Main body of a bench mini centrifuge. Millimetres: x right and y back from the spindle, z above the bench.
- Within 160 wide, 210 long; 20,000 a year.
- Lid: 2 mm pins, knurled 2.2 under the head, at y 70.5, z 58; knuckles x ±12.3 to ±28.7; rim at z 39.5 front, 35 sides, 55 back.
- Its 13 mm lip (y −91, z 42) latches; one finger frees it, under 10 N, 30,000 times.
- Motor: silicone sleeves, 8.2 bore (foot 6), z 34.5–47.2, at radius 31, 90°/210°/330°; upward pull 25 N.
- Rubber collar: 50 hole, 2.2 edge, top z 54.5.
- Screws at z 26.1: board (±51,−13), (−9.5,−70), (28,−70), with 2.7 guide holes at (±16,−78); floor and base (±45,47), (±43,−59), (0,65.5).
- Lid-switch lever: two cups (−23.5,−31), (−39.5,−31) at z 43; 6 wide nose through the front wall at x −26.5.
- Rear wall, z 28: inlet 22×13 at x −22.5, rocker 19.4×13 at x 22.5; tongues on the floor (z 17–19) and the base fill the wall below both.
- Mains inside; spilt water or ethanol stays out.

Mains parts inside call for an insulating, flame-retardant case, so I mould it in ABS V0 with 2.2 mm walls. At 20,000 a year one mould can also form latch, hinge lugs and posts.

The latch is a tongue 17 mm wide, 1.1 mm thick near its root and thinning to 1.0 mm. The deck round the root is 1.3 mm thick and shares the bend. The catch bites 0.85 mm, and the paddle lands on a sill before the tongue is overbent. I estimate 3 to 6 N to release, to be tested.

Motor posts 6 mm across stand in the 8.2 mm sleeves and limit sway to about 1 mm. Ribs 0.6 mm above the sleeves stop them when a rotor is pulled off.

A 2.5 mm kerb round the deck's hole holds back liquid that creeps under the collar. With that kerb alone, liquid that runs off the deck's front could enter by the 1.8 mm slots beside the tongue and the 6.8 mm window for the lever, close to the mains board. So the deck has a second kerb, a strip of soft silicone 2.5 mm high and 3 mm wide, 2 mm behind its front edge from x −36 to 36. It turns liquid to the sides, 6 mm past the window, where the ledge falls away from both openings. Moulded in ABS, this kerb would stiffen the thin deck that bends with the tongue, and so strain the latch. It is therefore bonded on after moulding, with neutral-cure silicone adhesive; the model adds it last, and the mould is cut without it. The strip can't stop what lands in front of it, so a spill test with the lid open and shut must still show that the board stays dry. The rear openings run down to the rim, so they need no slides. Screw posts are cored against sink. Hinge holes of 1.98 mm fit the 2 mm pins closely, and the pins' 2.2 mm knurls bite into the end lugs and hold them.

The model, in CadQuery:

```python
"""Housing."""

from math import cos, radians, sin, tan
import cadquery as cq

DRAFT, POST_DRAFT = tan(radians(1)), tan(radians(0.6))
EGG = [(0.52, 0.062), (0.725, 0.14), (0.885, 0.245), (1, 0.48), (0.95, 0.66), (0.77, 0.825), (0.49, 0.94)]
BAND, BAND_STEP = (0.485, 0.053), 1.2  # the raised band up the front
WALL, RIM_Z, DECK_Z, BACK_Y = 2.2, 6, 54.5, 66
SKIRT_ROWS = ((RIM_Z, 72.5, -102, 101), (DECK_Z, 68.5, -91.5, 88))
DECK_ROWS = ((34, 67.3, -93.2, 88), (DECK_Z, 63.5, -86.5, 84))
LEDGE_Z = 39.5
LEDGE = [(-84, LEDGE_Z), (-66, 37.2), (-45, 35), (-23, 38.2), (-4, 43.8), (20, 50.2), (41, 53), (60, 54.6), (80, 55.2)]
PORCH_HALF, PORCH_Y = 41, 75.2  # the rear step that carries hinge, inlet and switch
DECK_HOLE_D, KERB_W, KERB_H = 50, 1.5, 2.5  # the kerb keeps spills out of the hole
FRONT_KERB_X, FRONT_KERB_INSET, FRONT_KERB_W = 36, 2, 3  # the front kerb ends beyond the lever's window
PIN_D = 2
PIN_Y = 70.5
PIN_Z = 58
PIN_HOLE, LUG_CORE_L = PIN_D - 0.02, 18
LUG_R = 3.2
LUG_END = 40
KNUCKLE_X = (12.3, 28.7)
TONGUE_W, TONGUE_Y, TONGUE_Z, TONGUE_LEAN = 17, -87.1, 52, tan(radians(18.5))
TONGUE_T, KNEE_T, KNEE_Z = 1.2, 1.05, 42  # the tongue tapers from root to knee, for an even stress
RELIEF_R, RELIEF_T = 19, 1.3  # deck and wall are thinned round the tongue's root and share its bend
NOTCH_W, NOTCH_Z, PADDLE_Y, PADDLE_T = 20.6, 35.4, -106, 2  # the paddle lands on the notch's sill before the tongue is overbent
CATCH_W, CATCH_Y, CATCH_Z = 9.4, -91.8, 42.5
CATCH_SLOPE = tan(radians(20))
LEVER_X, LEVER_W, LEVER_Z, NOSE_Y, NOSE_SLANT = -26.5, 6, 43, -88.3, tan(radians(22))
CUP_H = 1
LEVER_SCREWS, LEVER_POST_D = [(x, -31) for x in (-23.5, -39.5)], 4.9
PORT_Z, PORT_H = 28, 13
PORTS = [(-22.5, 22), (22.5, 19.4)]
CASE_SCREWS = [(s * x, y) for x, y in ((45, 47), (43, -59)) for s in (1, -1)]
FLOOR_T, FLOOR_SCREW, POST_D, PILOT_D = 2, (0, 65.5), 5.9, 2.35
RIBS = [(0, 0), (0, 180), (-40, -76), (-40, -104)]  # y of the fan's centre and heading; they back the floor's edge
MOTOR_Z = 60.5
PLATE_T = 1.2
LEG_DROP = 16
MOUNT_R, MOUNT_ANGLES, MOUNT_POST_D = 31, (90, 210, 330), 6
ISOLATOR_L = 10
ISOLATOR_LIP = 1.5
FOOT_Z = MOTOR_Z - LEG_DROP
MOUNTS = [(MOUNT_R * cos(radians(a)), MOUNT_R * sin(radians(a))) for a in MOUNT_ANGLES]
BASE_TOP = 17
FLOOR_TOP = BASE_TOP + FLOOR_T
BOARD_Z, BOARD_T = 24.5, 1.6
BOARD_TOP = BOARD_Z + BOARD_T
BOARD_SCREWS = [(-51, -13), (-9.5, -70), (28, -70), (51, -13)]
BOARD_PEGS, PEG_D = [(-16, -78), (16, -78)], 2.4


def egg(z, half, front, tail, step=BAND_STEP):
    """The case's plan at one height, with the band standing out of its front."""
    length, step = tail - front, step * half / 70
    side = [(u * half, front + v * length) for u, v in EGG]
    x, y = BAND[0] * half + step / 2, front + BAND[1] * length - step
    return (
        cq.Workplane("XY", origin=(0, 0, z))
        .moveTo(*side[0])
        .spline([*side[1:], (0, tail), *[(-u, v) for u, v in side[::-1]]], includeCurrent=True)
        .lineTo(-x, y)
        .threePointArc((0, front), (x, y))
        .close()
        .val()
    )


def tapered(rows, inset, z0, z1, step=BAND_STEP):
    """The straight-sided body through two rows, from z0 to z1."""
    low, high = rows
    ends = [[a + (b - a) * (z - low[0]) / (high[0] - low[0]) for a, b in zip(low, high)] for z in (z0, z1)]
    plans = [egg(z, half - inset, front + inset, tail - inset, step) for z, half, front, tail in ends]
    return cq.Workplane(obj=cq.Solid.makeLoft(plans, True))


def across(points, width, x=0):
    """A (y, z) outline drawn out along x."""
    return cq.Workplane("YZ", origin=(x - width / 2, 0, 0)).polyline(points).close().extrude(width)


def turned(points):
    """An (r, z) outline revolved about z."""
    return cq.Workplane("XZ").polyline(points).close().revolve(360, (0, 0, 0), (0, 1, 0))


def placed(tool, places):
    """Copies of a tool at each (x, y)."""
    return cq.Workplane("XY").pushPoints(places).eachpoint(lambda loc: tool.val().moved(loc))


def rib(length, width, height, draft):
    """An upright rib that widens towards its top."""
    growth = 2 * height * tan(radians(draft))
    return (
        cq.Workplane("XY")
        .rect(length, width)
        .workplane(offset=height)
        .rect(length + growth, width + growth)
        .loft(ruled=True)
    )


def above_ledge(lift):
    """All that lies over the wavy seam of housing and lid."""
    seam = [(y, z + lift) for y, z in LEDGE]
    return (
        cq.Workplane("YZ", origin=(-90, 0, 0))
        .moveTo(*seam[0])
        .spline(seam[1:], tangents=[(1, 0), (1, 0)], includeCurrent=True)
        .lineTo(seam[-1][0], 130)
        .lineTo(-120, 130)
        .lineTo(-120, seam[0][1])
        .close()
        .extrude(180)
    )


def case_form(inset=0):
    """The housing's outside; with an inset, the room in it, open below."""
    z0, z1 = RIM_Z - (1 if inset else 0), DECK_Z - inset
    return skirt_form(inset, z0, z1).cut(above_ledge(-inset).cut(tapered(DECK_ROWS, inset, 30, 60, 0.3)))


def skirt_form(inset, z0, z1):
    """The egg, cut square at the back, with the porch behind it."""
    back = lambda y, z: y - inset + (DECK_Z - z) * DRAFT
    low, high = z0 - 1, z1 + 1
    body = (
        tapered(SKIRT_ROWS, inset, z0, z1)
        .intersect(across([(-150, low), (back(BACK_Y, low), low), (back(BACK_Y, high), high), (-150, high)], 200))
        .faces(">Y")
        .edges()
        .filter(lambda e: abs(e.Center().x) > 30)
        .fillet(6 - inset)
    )
    plans = [
        cq.Sketch()
        .rect(2 * back(PORCH_HALF, z), 20)
        .vertices()
        .fillet(max(3 - inset, 0.6))
        .moved(cq.Location(cq.Vector(0, back(PORCH_Y, z) - 10, z)))
        for z in (z0, z1)
    ]
    return body.union(cq.Workplane("XY").placeSketch(*plans).loft(ruled=True))


def nose_outline(gap, end):
    """The switch lever's plan; its nose follows the wall."""
    w = LEVER_W / 2 + gap
    return [(-w, NOSE_Y - gap + w * NOSE_SLANT), (w, NOSE_Y - gap - w * NOSE_SLANT), (w, end), (-w, end)]


def switch_window():
    depth = 20
    return (
        cq.Workplane("XY", origin=(LEVER_X, 0, LEVER_Z + 0.1 - depth))
        .polyline(nose_outline(0.4, -76))
        .close()
        .offset2D(depth * DRAFT, "intersection")
        .extrude(depth, taper=1)
    )


def port_notch(x, width, y0=PORCH_Y - 4, y1=PORCH_Y + 3):
    """A cut-out in the rear wall, open to the rim."""
    top, w = PORT_Z + PORT_H / 2, width / 2
    return (
        cq.Workplane("XZ", origin=(0, y1, 0))
        .polyline([(x - w - 0.3, RIM_Z - 1), (x + w + 0.3, RIM_Z - 1), (x + w, top), (x - w, top)])
        .close()
        .extrude(y1 - y0)
    )


def boss(z, d):
    """A drafted post from z up into the deck."""
    top = DECK_Z - WALL / 2
    return turned([(0, z), (d / 2, z), (d / 2 + (top - z) * POST_DRAFT, top), (0, top)])


def cored(z, d):
    """A drafted pilot hole up a post; it goes on into the deck against sink."""
    top = DECK_Z - 0.7 * WALL
    return turned([(0, z), (d / 2 + 0.3, z), (d / 2, z + 0.5), (d / 2 - (top - z) * POST_DRAFT, top), (0, top)])


def cone_seat(z, depth):
    """The coned end of a lever post; it centres the lever's cup."""
    r = LEVER_POST_D / 2
    return turned([(0, z), (r, z), (r - depth / 2, z - depth), (0, z - depth)])


def moat(d):
    """Thins the deck round a post's root against sink."""
    z = DECK_Z - WALL
    return turned([(0, z), (d / 2 + 2, z), (d / 2 + 0.8, z + 0.5), (0, z + 0.5)])


def tongue_face(z):
    return TONGUE_Y - (TONGUE_Z - z) * TONGUE_LEAN


def lug_core():
    """Hollows the long hinge lug from below"""
    return cq.Workplane("XY", origin=(0, PIN_Y, DECK_Z - WALL - 1)).rect(LUG_CORE_L, 2.8).extrude(8.1, taper=1)


def tongue_relief():
    """What is taken from the inside of deck and wall round the tongue's root"""
    top = DECK_Z - RELIEF_T
    patch = turned([(0, NOTCH_Z), (RELIEF_R + 3.3, NOTCH_Z), (RELIEF_R + 3, top - 1), (RELIEF_R, top), (0, top)])
    return patch.translate((0, TONGUE_Y, 0)).intersect(tapered(DECK_ROWS, RELIEF_T, 30, 60, 0.3))


def latch_notch():
    """The opening for tongue and paddle; the slots beside the tongue end round."""
    r = (NOTCH_W - TONGUE_W) / 4
    ends = (
        cq.Workplane("XZ", origin=(0, -80, TONGUE_Z - r))
        .rarray(TONGUE_W + 2 * r, 1, 2, 1)
        .circle(r)
        .extrude(30)
    )
    return across(
        [(-110, NOTCH_Z - 0.2), (-80, NOTCH_Z + 0.2), (-80, TONGUE_Z - r), (-110, TONGUE_Z - r)], NOTCH_W
    ).union(ends)


face = tongue_face
housing = case_form().cut(case_form(WALL))
r = DECK_HOLE_D / 2
housing = housing.cut(cq.Workplane("XY", origin=(0, 0, DECK_Z)).cylinder(3 * WALL, r))
kerb = turned([(r, 0), (r + KERB_W, 0), (r + KERB_W - 0.2, KERB_H), (r + 0.2, KERB_H)])
housing = housing.union(kerb.translate((0, 0, DECK_Z)))

# hinge: a lug at each end and a long one between the knuckles
inner, outer = KNUCKLE_X[0] - 0.3, KNUCKLE_X[1] + 0.3
for x0, x1 in ((-LUG_END, -outer), (-inner, inner), (outer, LUG_END)):
    lug = (
        cq.Workplane("XY", origin=((x0 + x1) / 2, PIN_Y, DECK_Z))
        .rect(x1 - x0, 2 * LUG_R)
        .extrude(PIN_Z + LUG_R - DECK_Z, taper=1)
        .faces(">Z")
        .edges("|X")
        .fillet(LUG_R - 0.4)
    )
    housing = housing.union(lug)
housing = housing.cut(lug_core())
pin = cq.Workplane("YZ", origin=(-LUG_END, PIN_Y, PIN_Z)).circle(PIN_HOLE / 2).extrude(2 * LUG_END)
housing = housing.cut(pin)

# latch: a thin tongue with its catch rib and paddle
housing = housing.cut(tongue_relief()).cut(latch_notch())
low = LEDGE_Z - PADDLE_T
root = ((TONGUE_T, TONGUE_Z - 1.8), (1.4, TONGUE_Z - 0.9), (1.4, TONGUE_Z + 1.4), (0.6, TONGUE_Z + 2.3), (-0.25, TONGUE_Z - 0.9), (0, TONGUE_Z - 2))
tongue = across([(face(z) + depth, z) for depth, z in ((0, low), (2, low), (2, KNEE_Z - 2.8), (KNEE_T, KNEE_Z), *root)], TONGUE_W)
under, over = CATCH_Z - 2 * CATCH_SLOPE, CATCH_Z + 1.5
catch = across([(CATCH_Y, CATCH_Z), (CATCH_Y + 2, under), (face(over) + 0.3, over), (CATCH_Y + 0.8, over - 0.3), (CATCH_Y + 0.2, CATCH_Z + 0.6)], CATCH_W)
paddle = (
    cq.Workplane("XY", origin=(0, PADDLE_Y + 20, low))
    .slot2D(40, TONGUE_W, 90)
    .extrude(PADDLE_T)
    .intersect(across([(PADDLE_Y - 1, low + 0.2), (face(low) + 0.5, low), (face(LEDGE_Z) + 0.5, LEDGE_Z), (PADDLE_Y - 1, LEDGE_Z - 0.2)], NOTCH_W))
)
housing = housing.union(tongue).union(catch).union(paddle)
housing = housing.cut(switch_window())
for port in PORTS:
    housing = housing.cut(port_notch(*port))

# posts for floor, board, lever and motor
stop_z = FOOT_Z + PLATE_T + ISOLATOR_LIP + 0.6  # ribs stop the isolators when the rotor is pulled off
for angle in MOUNT_ANGLES:
    stop = rib(1.3, 13, 5, 0.6).translate((MOUNT_R, 0, stop_z))
    housing = housing.union(stop.rotate((0, 0, 0), (0, 0, 1), angle))
for places, z, d, nose, pilot in (
    (LEVER_SCREWS, LEVER_Z, LEVER_POST_D, CUP_H, 1.8),
    (MOUNTS, FOOT_Z - ISOLATOR_L, MOUNT_POST_D, 0, PILOT_D),
    ([*CASE_SCREWS, *BOARD_SCREWS, FLOOR_SCREW], BOARD_TOP, POST_D, 0, PILOT_D),
):
    if places != MOUNTS:
        housing = housing.cut(placed(moat(d), places))
    housing = housing.union(placed(boss(z, d), places))
    if nose:
        housing = housing.union(placed(cone_seat(z, nose), places))
    housing = housing.cut(placed(cored(z - nose, pilot), places))
# pegs guide the board before a pin on it enters the switch lever's spring
housing = housing.union(placed(boss(FLOOR_TOP + 0.5, PEG_D), BOARD_PEGS))

room = case_form(WALL / 2)
core = tapered(((RIM_Z, 64, -90, 88), (DECK_Z, 63, -89, 87)), 0, RIM_Z, DECK_Z)
for y, heading in RIBS:
    backing = (
        rib(80, 1.2, 33, 0.5)
        .translate((40, 0, FLOOR_TOP))
        .rotate((0, 0, 0), (0, 0, 1), heading)
        .translate((0, y, 0))
    )
    housing = housing.union(backing.intersect(room).cut(core))

# front kerb: soft silicone, bonded on after moulding; leave it out of the mould, for in ABS it would stiffen the latch
strip = tapered(DECK_ROWS, FRONT_KERB_INSET, DECK_Z, DECK_Z + KERB_H, 0.3)
strip = strip.cut(tapered(DECK_ROWS, FRONT_KERB_INSET + FRONT_KERB_W, 30, 60, 0.3))
strip = strip.intersect(across([(-100, 50), (-60, 50), (-60, 60), (-100, 60)], 2 * FRONT_KERB_X))
housing = housing.union(strip)

result = housing
```
